- Base of a sheet-metal tower, about 10 kg complete, that carries a cable reel and aerials at the back of a robot.
- Datum: axis of a vertical 16 mm guide tube behind the tower; x forward, y left, in mm.
- It stands on a flat sheet roof that begins at x = 80 and ends at x = 253. The roof has four M6 threads at (205, −130), (205, 50), (100, −45) and (100, 45).
- Tower walls on top: front wall at x 180 to 186; side wall with its outer face at y 76; middle wall at y −70 to −76; thin cover at y −156. The last three run back to x = 29.
- The guide tube hangs from the tower's top, where an M8 screw clamps it. It must be steadied here, yet swing out rearward when that screw is slackened.
- Stairs of 38°, rain. 12 a year.

The tower stands partly behind its roof: the walls reach back to x = 29, but the roof starts at 80. The foot therefore overhangs by 51 mm. A flat 6 mm plate of 5052 does this, because the upright walls welded to it stiffen the overhang.

The plate is 190 × 232 mm. It runs 33 mm ahead of the front wall, so the two front screws stay in the open where a key reaches them. The four holes are 6.6 mm, which lets the welded tower find the roof's threads.

A tongue 38 mm wide reaches back to the guide tube and ends in a fork. Its 17 mm slot leaves 0.5 mm round the tube, and the prongs pass the tube's axis by 10 mm. The tube cannot sway sideways, yet it swings straight out to the rear once its screw is slackened. On stairs it leans toward the fork's open end, and the tight screw holds it there. Everything is flat, so the laser cuts it in one go.

The model, in build123d:

```python
"""Tower foot. The guide tube, here called the boom, has its axis at x = -655, y = 50; the roof's top is at z = 512."""

from build123d import *

FRONT = (1, 0, 0)
LEFT = (0, 1, 0)
UP = (0, 0, 1)
CUT = Mode.SUBTRACT


def level(z):
    """Sketch plane for (x, y); it extrudes upward."""
    return Plane.XY.offset(z)


def spot(way, point):
    """A place on a face that looks along way."""
    return Plane(point, x_dir=LEFT if way[0] else FRONT, z_dir=way).location


def spots(way, points):
    return [spot(way, p) for p in points]


def lifted(places, by):
    return [p * Pos(0, 0, by) for p in places]


CLEAR = {3: 3.4, 4: 4.5, 5: 5.5, 6: 6.6, 8: 9, 10: 11, 12: 13.5}
BOX_TOP = 512
TOWER_REAR = -626
TOWER_LEFT = 126
TOWER_RIGHT = -106
TOWER_T = 6
TOWER_SCREWS = spots(UP, [(-450, -80, BOX_TOP), (-450, 100, BOX_TOP), (-555, 5, BOX_TOP), (-555, 95, BOX_TOP)])
BOOM_X = -655
BOOM_Y = 50
BOOM_D = 16


def outline(plane, points):
    """A closed sketch through (u, v) points; a third number rounds that corner."""
    with BuildSketch(plane) as sketch:
        corners = [p[:2] for p in points]
        clockwise = sum(a[0] * b[1] - a[1] * b[0] for a, b in zip(corners, corners[1:] + corners[:1])) < 0
        Polygon(*(corners[::-1] if clockwise else corners), align=None)
        for u, v, radius in (p for p in points if len(p) > 2):
            fillet(sketch.vertices().sort_by_distance((u, v, 0))[0], radius)
    return sketch.sketch


def prism(plane, points, depth, mode=Mode.ADD):
    extrude(outline(plane, points), depth, dir=plane.z_dir, mode=mode)


def panel(plane, u0, u1, v0, v1, radius, depth, mode=Mode.ADD):
    """A rectangle with round corners, extruded."""
    prism(plane, [(u0, v0, radius), (u1, v0, radius), (u1, v1, radius), (u0, v1, radius)], depth, mode)


def oblong(plane, centre, length, width, depth, angle=0, mode=CUT):
    with BuildSketch(plane) as sketch:
        with Locations(centre):
            SlotOverall(length, width, rotation=angle)
    extrude(sketch.sketch, depth, mode=mode)


def drill(places, diameter, depth):
    """Holes into the faces at these places; at a screw's own diameter they are threads."""
    with Locations(*lifted(places, -depth / 2)):
        Cylinder(diameter / 2, depth, mode=CUT)


def countersink(places, diameter, depth):
    """90 degree cones, that wide at the face."""
    with Locations(*lifted(places, -depth / 2)):
        Cone(diameter / 2 - depth, diameter / 2, depth, mode=CUT)


def screw_holes(places, size, thickness, sunk=False):
    """Clearance holes through a piece that lies on these places, countersunk to ISO 10642 if sunk."""
    drill(lifted(places, thickness), CLEAR[size], thickness)
    if sunk:
        countersink(lifted(places, thickness), 2.24 * size, 0.62 * size)


with BuildPart() as foot:
    panel(level(BOX_TOP), TOWER_REAR, -436, TOWER_RIGHT, TOWER_LEFT, 2, TOWER_T)
    panel(level(BOX_TOP), BOOM_X - 10, TOWER_REAR + 10, BOOM_Y - 19, BOOM_Y + 19, 5, TOWER_T)  # a fork steadies the boom
    oblong(level(BOX_TOP), (BOOM_X - 10, BOOM_Y), BOOM_D + 21, BOOM_D + 1, TOWER_T)
    screw_holes(TOWER_SCREWS, 6, TOWER_T)

result = foot.part
```
